A pulley cradle in a rope-driven robot wrist swings ±46° on two pivots. This part is the pivot at its long end, where the 1 mm drive rope also comes in along the swivel axis.

Measure from the cradle's end face. Inward, the cradle has a 5.96 mm hole, 3.2 mm deep. Outward, after a gap of 0.1 mm, comes a PTFE-lined bush with 6 mm bore, 4 mm long, held in a fixed lug; nothing may stand out beyond it. The rope's middle runs up to 1.7 mm off the axis and must not touch.

The worst side load is 330 N, at the middle of the bush. The cradle itself takes the end thrust. Indoors, 80 a year.

Rope and pivot share one axis, so the pin has to be a tube. The rope's outside reaches 1.7 + 0.5 = 2.2 mm from the axis; a 4.8 mm bore leaves it 0.2 mm.

Outside, one ground diameter of 5.98 mm serves both ends: 0.02 mm tight in the cradle, 0.02 mm free in the bush. The length is 3.2 + 0.1 + 4 = 7.3 mm, flush with the end of the bush.

That leaves a wall of 0.59 mm. The load acts 2.1 mm outside the cradle, and 330 N × 2.1 mm on a section modulus of 12.3 mm³ gives 56 MPa, which is low for 42CrMo4. The pin is turned, drilled and ground, with 0.15 mm chamfers at both ends to start the press and spare the rope.

CAD program (build123d, mm):

```python
"""Swivel pin."""

from functools import cache
from build123d import *

LEAD_IN = 0.3
PIVOT_BUSH = (6, 8, 4, 12, 1)  # PTFE-lined: bore, outside, width, flange, its width; bears 2500 N, gets 330 here
BUSH_PLAY = 0.02
CRADLE_LONG_END = 23.4
LUG_T = 3
LUG_GAP = 0.1
ROPE_BORE = 4.8
LONG_LUG_X = CRADLE_LONG_END + LUG_GAP + PIVOT_BUSH[4]


def outline(points, radius=0):
    """A flat face through the points, with its corners rounded."""
    turning = sum(a[0] * b[1] - a[1] * b[0] for a, b in zip(points, [*points[1:], points[0]]))
    with BuildSketch(mode=Mode.PRIVATE) as sketch:
        Polygon(*(points if turning > 0 else points[::-1]), align=None)
        if radius:
            fillet(sketch.vertices(), radius)
    return sketch.sketch


def half_section(points):
    """The (radius, z) outline of a round piece."""
    return Plane.XZ * outline(points)


TRUNNION_R = (PIVOT_BUSH[0] - BUSH_PLAY) / 2


def turned(profile):
    with BuildPart() as piece:
        revolve(half_section(profile))
    return piece.part


def tube_profile(bore, outside, z0, z1, edge=LEAD_IN):
    """Half section of a ring whose four edges are chamfered."""
    a, b = bore / 2, outside / 2
    return [(a + edge, z0), (b - edge, z0), (b, z0 + edge), (b, z1 - edge), (b - edge, z1), (a + edge, z1), (a, z1 - edge), (a, z0 + edge)]


SWIVEL_PIN = tube_profile(ROPE_BORE, 2 * TRUNNION_R, CRADLE_LONG_END - LUG_T - 0.2, LONG_LUG_X + LUG_T, 0.15)


@cache
def make_swivel_pin():
    """Hollow: the rope enters the cradle along its swivel axis. z runs outward along this axis, and the cradle's end face lies at z = 23.4."""
    return turned(SWIVEL_PIN)


result = make_swivel_pin()
```
